Each end of a drone's two landing skids needs a soft pad, for hall floors and hard landings.

- The skid is a tube of 8 mm outside diameter. Its axis must stand 10 mm above the floor.
- Free length on the tube: from 67 to 156 mm from its middle, between a leg's eye, 14 mm across, and an end cap, 12 mm across. Neither may touch the floor at rest.
- A hard landing brings about 40 N on each pad.
- It must stay in place when the skid scrapes along, yet come off by hand when worn.
- 8,000 a year.

The pad should give way early and weigh almost nothing, so it is foam. Ready-made foam tube is sawn to length and grooved on a lathe, which needs no mould.

The outside is 20 mm, which puts the skid's axis at the required 10 mm. The leg's eye then hangs 3 mm above the floor and the cap 4 mm. Under the tube lie 6 mm of foam. The bore is 7.6 mm, so the pad stretches over the 8 mm tube and grips without glue; a worn one is pulled off after the end cap.

At 58 mm it fills about two thirds of the free length and spreads the 40 N. Four grooves, 3 mm wide and 2 mm deep, leave 46 mm of that length to touch first, so the first 2 mm are softer than the rest. In a hard landing the leg's eye touches the floor after 3 mm; how much the foam absorbs by then must be tested.

The model, in OpenSCAD:

```openscad
// Cushion. z runs outward along the skid; z = 0 is the pad's inner end, 97 mm from the tube's middle.

$fn = 96;
eps = 0.01;

CUSHION_D = 20;
CUSHION_BORE = 7.6;
CUSHION_L = 58;
CUSHION_GROOVES = 4;
CUSHION_GROOVE_W = 3;
CUSHION_GROOVE_D = 16;
CUSHION_GROOVE_Z = [for (k = [0 : CUSHION_GROOVES - 1]) CUSHION_L * (k + 1) / (CUSHION_GROOVES + 1)];

module groove() {
    difference() {
        cylinder(h = CUSHION_GROOVE_W, r = CUSHION_D, center = true);
        cylinder(h = CUSHION_GROOVE_W + 2 * eps, d = CUSHION_GROOVE_D, center = true);
    }
}

module cushion() {
    difference() {
        cylinder(h = CUSHION_L, d = CUSHION_D);
        for (z = CUSHION_GROOVE_Z)
            translate([0, 0, z]) groove();
        // stretched over the skid
        translate([0, 0, -eps])
            cylinder(h = CUSHION_L + 2 * eps, d = CUSHION_BORE);
    }
}

cushion();
```
